The upright column of a paper stack unloader has a 12 mm front plate and two 10 mm sides, 375 mm deep. This part closes the column 181 mm behind the front plate (middle to middle) and carries the electrical units on its rear face.

- Between the sides: 560 mm. From base to deck: 1,845 mm.
- Braking the loaded table twists the column with up to 2.7 kNm.
- Fixing points, as x from the middle (positive to the right, seen from the front) and height above the base, in mm:
  - M5, three equipment rails: x −215, 0, 215 at 565, 825, 1,095.
  - M5, drives: x 150 at 1,312 and 1,578; x −160, −70, 30 at 1,347 and 1,543.
  - M5, resistor: x 230 at 1,612 and 1,828.
  - M3, circuit board: x −200, −113, −20 at 1,680 and 1,750.
  - M6, earth: x 170 at 445.
- Units are fitted from the rear only. 100 a year.

Twist sets the main choice. Front plate and sides alone form an open channel; a full-width wall turns them into a closed tube, several hundred times stiffer in free torsion. Shear stays small: 2.7 kNm / (2 × 570 × 181 × 8 mm) = 1.6 MPa.

So the wall is one unbroken 560 × 1,845 mm sheet of 8 mm S235, with no windows to open the tube again. It is laser-cut and welded to sides, base and deck.

The same 8 mm provides threads for the equipment. Nobody can hold a nut inside the closed column, so all 19 M5 holes, six M3 holes and the M6 earth hole are tapped right through. They are drilled and tapped in the flat sheet, before welding. Afterwards the deck overhangs the rear face by 184 mm, and the resistor's upper hole, 17 mm below it, leaves no room for a drill chuck. Weld shrinkage, about 0.3 mm per metre of seam, moves even an equipment rail's outer holes, 430 mm apart, by only about 0.1 mm, which the play of the M5 screws in the rail takes up.

CAD program (OpenSCAD, mm):

```openscad
// Column wall. z = 0 is its rear face, y = 0 the top of the base; x runs to the right, seen from the front.
//
// The heights in the constants count from the floor, BASE_Z below the top of the base.

$fn = 96;
eps = 0.01;

function row(first, pitch, count) = [for (k = [0 : count - 1]) first + k * pitch];
function centred(pitch, count, middle = 0) = row(middle - pitch * (count - 1) / 2, pitch, count);
function grid(xs, ys) = [for (x = xs, y = ys) [x, y]];
function pair(apart, middle = 0) = centred(apart, 2, middle);

BASE_Z = 55;
COLUMN_W = 580;
SIDE_T = 10;
INNER_W = COLUMN_W - 2 * SIDE_T;
WALL_T = 8;
DECK_Z = 1920;
DECK_T = 20;
// x, z, width, height, depth
DRIVES = [
    [150, 1500, 95, 250, 165],   // Lift drive
    [30, 1500, 60, 180, 160],    // Table drive
    [-70, 1500, 50, 180, 140],   // Gauge drive
    [-160, 1500, 50, 180, 140],  // Gauge drive
    [230, 1775, 50, 200, 30]     // Braking resistor
];
DIN_Z = [1150, 880, 620];
DIN_SCREWS = centred(215, 3);
EARTH = [170, 500];
RELAY_BOARD_X = -110;
RELAY_BOARD_Z = 1770;
RELAY_BOARD_HOLES = grid([-90, 3, 90], pair(70));

function unit_screws(units) = [for (u = units, dz = pair(u[3] + 16)) [u[0], u[1] + dz]];

// A thread right through the wall.
module tap(m, places) {
    for (p = places)
        translate([p[0], p[1], -eps])
            cylinder(d = m, h = WALL_T + 2 * eps);
}

difference() {
    translate([-INNER_W / 2, 0, 0])
        cube([INNER_W, DECK_Z - DECK_T - BASE_Z, WALL_T]);

    translate([0, -BASE_Z, 0]) {
        tap(5, concat(grid(DIN_SCREWS, DIN_Z), unit_screws(DRIVES)));
        tap(6, [EARTH]);
        tap(3, [for (h = RELAY_BOARD_HOLES) [RELAY_BOARD_X - h[0], RELAY_BOARD_Z + h[1]]]);
    }
}
```
